This wheel turns a finger of a prosthetic hand about its knuckle. Angles start from the side of the motor and run toward the fingertip.
- Worm: hardened, single start, right-hand, module 0.5, pressure angle 20°, pitch diameter 7, axis 10 mm from the knuckle's. Its thread runs from 2.8 mm on the wrist's side of the knuckle's axis to 4.4 mm on the fingertip's.
- It sits on a 3.97 mm bronze sleeve in the finger's fork, 8.4 mm wide. A grip pushes it always to the same side.
- Finger travel is 90°, from 5° bent back to 85° bent shut; the angles here are those of the straight finger. The wheel drives the finger by a 2 mm cross pin at radius 3.9, at 15°.
- After a blow from behind, the finger must be free to run 50° ahead of the wheel.
- Two 24 N springs press 3 mm balls on it, at radius 5, 200°, 2.15 mm each side of the middle, and hold pin and wheel together.
- Locked load 3.1 N m; greased, not sealed.
- 400 a year.

Centre distance and worm leave a 13 mm pitch circle, so 26 pitches. At 3.1 N m the teeth carry 477 N. A straight rim would meet the worm at a point, so the rim has a throat of 3 mm radius and the flanks wrap round the thread. Steel 16MnCr5 is turned with this throat, milled, case-hardened, and ground in the bore.

Only 11 tooth gaps are milled, where the worm runs. Part of the remaining rim is cut away for the springs, up to a shoulder with two dimples, 0.5 mm deep, for the balls.

The pin works in an arc slot 2.1 mm wide and 50° long. Its end drives the finger, and its length is the free way after a blow. Between slot and tooth root 0.85 mm of steel remains, and as much between slot and bore.

The hubs reach 4.2 and 4.1 mm from the throat's middle: 0.1 mm of play in the fork. The longer one takes the side push, with the throat centred on the worm.

The part in build123d (millimetres):

```python
"""Worm wheel, about z, with z = 0 in the throat's middle; a grip pushes it toward -z.
It is drawn turned back by WHEEL_SET: +x here is the brief's 20°, so the pin drives at -5° and the balls press at 180°."""

import math
from functools import cache
from build123d import *

MODULE, TEETH, WORM_D, PRESSURE_ANGLE, BACKLASH = 0.5, 26, 7, 20, 0.04
CENTRES = (MODULE * TEETH + WORM_D) / 2
LEAD = math.pi * MODULE
WHEEL_SIDES, WHEEL_HUB_D, WHEEL_HUB_ENDS = (-3.5, 3.5), 5.2, (-4.2, 4.1)   # from the throat's middle; a grip pushes the long hub against its fork, and there the throat is centred on the worm
WHEEL_RIM_D, THROAT_R, GAP_R = MODULE * (TEETH + 3), WORM_D / 2 - MODULE, WORM_D / 2 + 1.25 * MODULE   # tips and roots are concentric with the worm
FOOT_RELIEF, FOOT_RELIEF_HEIGHT, ROOT_SAG = 0.1, 0.5, 0.08   # each flank is eased toward the hollow root, so that the edge of the thread's tip bears nothing
TOOTH_ANGLE = 360 / TEETH
FINGER_GAPS = range(-9, 2)
DOG_R = 3.9
DOG_AT = 15
RELIEF = 50
DOG_SLOT = 2.1
WHEEL_SET, CUTAWAY_FROM, CUTAWAY_CORNER = 20, 5.5 * TOOTH_ANGLE, 1.3   # how far the wheel's shoulder is turned against the finger, and where its rim ends
RELIEF_BALL_D, RELIEF_BALL_R, RELIEF_BALL_X, DIMPLE_DEPTH = 3, 5, 2.15, 0.5
BUSH_D = 4
PIN_LEAD_IN = 0.2
ROOT_WIDTH = 14


def polar(r, degrees):
    return r * math.cos(math.radians(degrees)), r * math.sin(math.radians(degrees))


def spin(outline):
    """A solid of revolution about z from corners (diameter, z)."""
    return Solid.revolve(Face(Wire.make_polygon([(d / 2, 0, z) for d, z in outline])), 360, Axis.Z)


def arc_slot(r, start, sweep, width):
    with BuildSketch() as slot:
        SlotArc(Edge.make_circle(r, start_angle=start, end_angle=start + sweep), width)
    return slot.face()


def gap_side(r, z, side):
    """The side of a tooth gap at this radius and height, in degrees from its middle: as far as the worm's thread reaches while it rolls through."""
    root = CENTRES - math.sqrt(GAP_R ** 2 - z ** 2)
    wrap, relief = math.acos(min(root / r, 1)), FOOT_RELIEF * max(1 - (r - root) / FOOT_RELIEF_HEIGHT, 0) ** 2

    def reach(angle):
        x, y = CENTRES - r * math.cos(angle), r * math.sin(angle)
        flank = LEAD / 4 + BACKLASH / 2 - (math.hypot(x, z) - WORM_D / 2) * math.tan(math.radians(PRESSURE_ANGLE))
        return angle + (flank + side * LEAD * math.atan2(z, x) / math.tau - y) / (MODULE * TEETH / 2)
    return side * math.degrees(max(reach(wrap * k / 100) for k in range(-100, 101)) + relief / r)


@cache
def wheel_gap():
    """One tooth gap, on +x. It wraps round the worm, so that thread and tooth touch along a line."""
    sections = []
    for way in range(-50, 51, 10):
        sunk, z = polar(GAP_R, way)
        root, top = CENTRES - sunk, max(WHEEL_RIM_D / 2, CENTRES - sunk + MODULE) + 0.1
        radii = [root + (top - root) * (k / 12) ** 2 for k in range(13)]
        low, high = ([Vector(*polar(r, gap_side(r, z, side)), z) for r in radii] for side in (-1, 1))
        floor = Edge.make_three_point_arc(high[0], (high[0] + low[0]) / 2 - (ROOT_SAG, 0, 0), low[0])
        sections.append(Wire([floor, Edge.make_spline(low, parameters=list(range(13))), Edge.make_line(low[-1], high[-1]), Edge.make_spline(high[::-1], parameters=list(range(13)))]))
    return Solid.make_loft(sections)


SHOULDER_Y = DIMPLE_DEPTH - RELIEF_BALL_D / 2


def wheel_blank(sides, stock=0.0):
    """Rim, hubs and the bore, which runs on the knuckle's sleeve."""
    low, high = ([(BUSH_D - stock, end - way * PIN_LEAD_IN), (BUSH_D + 2 * PIN_LEAD_IN, end), *[(WHEEL_HUB_D, end), (WHEEL_HUB_D, side)] * (side != end),
                  (WHEEL_RIM_D - 2 * PIN_LEAD_IN, side), (WHEEL_RIM_D, side - way * PIN_LEAD_IN)] for way, side, end in zip((-1, 1), sides, WHEEL_HUB_ENDS))
    return spin([*high, *reversed(low)])


def toothed_wheel(sides, gaps):
    with BuildPart() as wheel:   # throated; the teeth are milled, and only where the worm runs, as the gear hob is too large for the throat
        add(wheel_blank(sides))
        Torus(CENTRES, THROAT_R, mode=Mode.SUBTRACT)
        for k in gaps:
            add(Rot(0, 0, (k + 0.5) * TOOTH_ANGLE) * wheel_gap(), mode=Mode.SUBTRACT)
    return wheel.part


def wheel_cutaway():
    """The room of the relief springs, between the rim's end and the shoulder."""
    with BuildSketch() as room:
        Polygon((0, 0), polar(CENTRES, CUTAWAY_FROM), (-CENTRES, CENTRES), (-CENTRES, SHOULDER_Y), (0, SHOULDER_Y), align=None)
        Circle(WHEEL_HUB_D / 2 + 0.1, mode=Mode.SUBTRACT)
        fillet(room.vertices().sort_by_distance((0, 0, 0))[:2], CUTAWAY_CORNER)
    return room.face()


def dog_slot():
    return arc_slot(DOG_R, DOG_AT - WHEEL_SET, RELIEF, DOG_SLOT)


with BuildPart() as wheel:
    add(toothed_wheel(WHEEL_SIDES, FINGER_GAPS))
    for outline in (wheel_cutaway(), dog_slot()):
        extrude(outline, amount=ROOT_WIDTH / 2, both=True, mode=Mode.SUBTRACT)
    with Locations([(-RELIEF_BALL_R, 0, side * RELIEF_BALL_X) for side in (1, -1)]):
        Sphere(RELIEF_BALL_D / 2, mode=Mode.SUBTRACT)

result = wheel.part
```
